- Closes the dry end of a burette's selector valve and backs the spring that seats its taper plug.
- Datum: a flat face on the valve block, 17 mm across, square to the plug's axis.
- Block: M12 × 1 hole in that face, threaded for 4.9 mm.
- Plug: its end lies 6.5 mm inside the face.
- Spring: 8 mm outside, 17 mm long when free. It must be held at 11.5 mm, where it presses with 28 N, day and night.
- A housing round the block leaves an opening of about 17.2 mm for the cap. On three sides of the cap, the housing's outside lies about 5.5 mm outside the face.
- Outside: splashes of dilute acid, alkali and ethanol. 10 to 30 °C.
- 2,000 pieces a year.

This cap's inside depth sets the force on the plug, so the depth must not depend on how hard someone tightens it. The thread is 3.9 mm long in 4.9 mm of threaded hole, and the 16.4 mm shoulder always lands on the block's face.

- **Depth.** The spring's seat lies 5 mm outside that face, which gives 5 + 6.5 = 11.5 mm. The spring's rate is 28 / 5.5 = 5.1 N/mm, so an error of 0.2 mm changes the force by only 1 N.
- **Bore.** It narrows from 8.7 to 8.4 mm with 1° of draft. That guides the 8 mm spring and lets the core out.
- **Lasting load.** PP creeps, so the stress is kept low. The ring between the 10.8 mm thread root and the bore has 32 mm², and 28 N on it is 0.9 MPa. The end wall is 2 mm.
- **Material and process.** Injection-moulded PP bears the splashes. The mould parts at the shoulder, and the ring that forms the thread unscrews before the cap is ejected.
- **Grip.** On three sides only the cap's 1.5 mm rounded edge stands out of the housing, so fingers can't tighten or remove a smooth, round cap there. Two opposite notches in the rim of its outer end take a forked key. They are 2 mm wide and 1.5 mm deep, and run from the edge in to a 10 mm circle, which leaves the wall over the spring whole. The key must be no wider than the 16.4 mm cap, to clear the housing. The notches also keep the cap from turning while the mould's ring unscrews, so the ring does that before the mould opens.

The part in OpenSCAD (millimetres):

```openscad
// Selector cap.

$fn = 96;

WALL = 2;
DRAFT = 1;
DIAL_D = 16.4;
CAP_H = 7;
CAP_THREAD = 12;
CAP_END = -3.9;
LOAD_D = 8;
EDGE = 1.5;
NOTCH_W = 2;
NOTCH_DEEP = 1.5;
NOTCH_D = 10;  // the notches end at this circle, clear of the spring's bore

eps = 0.01;
ARC_STEPS = 24;

// A cored hole along z that narrows from start to end, open at its start.
module cored_hole(d, start, end, draft = DRAFT) {
    translate([0, 0, start - eps])
        cylinder(h = end - start + eps,
                 r1 = d / 2 + eps * tan(draft),
                 r2 = d / 2 - (end - start) * tan(draft));
}

// A round boss from z = 0 that narrows upwards, with a rounded top edge.
module rounded_post(d, h, edge, draft = DRAFT) {
    arc_z = h - edge;
    arc_r = d / 2 - arc_z * tan(draft) - edge / cos(draft);
    rotate_extrude()
        polygon(concat(
            [[0, 0], [d / 2, 0]],
            [for (i = [0 : ARC_STEPS])
                let (a = draft + (90 - draft) * i / ARC_STEPS)
                [arc_r + edge * cos(a), arc_z + edge * sin(a)]],
            [[0, h]]
        ));
}

module thread_stub() {
    rotate_extrude()
        polygon([
            [0, CAP_END],
            [CAP_THREAD / 2 - 0.6, CAP_END],
            [CAP_THREAD / 2, CAP_END + 0.6],
            [CAP_THREAD / 2, eps],
            [0, eps]
        ]);
}

// Two notches for a forked key, in the rim of the outer end; they narrow inwards.
module key_notches() {
    inset = NOTCH_DEEP * tan(DRAFT);
    difference() {
        rotate([90, 0, 90])
            linear_extrude(height = DIAL_D + 2, center = true)
                polygon([
                    [inset - NOTCH_W / 2, CAP_H - NOTCH_DEEP],
                    [NOTCH_W / 2 - inset, CAP_H - NOTCH_DEEP],
                    [NOTCH_W / 2, CAP_H + eps],
                    [-NOTCH_W / 2, CAP_H + eps]
                ]);
        translate([0, 0, CAP_H - NOTCH_DEEP - eps])
            cylinder(h = NOTCH_DEEP + 3 * eps,
                     r1 = NOTCH_D / 2 + inset,
                     r2 = NOTCH_D / 2);
    }
}

// z from its shoulder
module cap() {
    difference() {
        union() {
            rounded_post(DIAL_D, CAP_H, EDGE);
            thread_stub();
        }
        cored_hole(LOAD_D + 0.7, CAP_END, CAP_H - WALL);
        key_notches();
    }
}

cap();
```
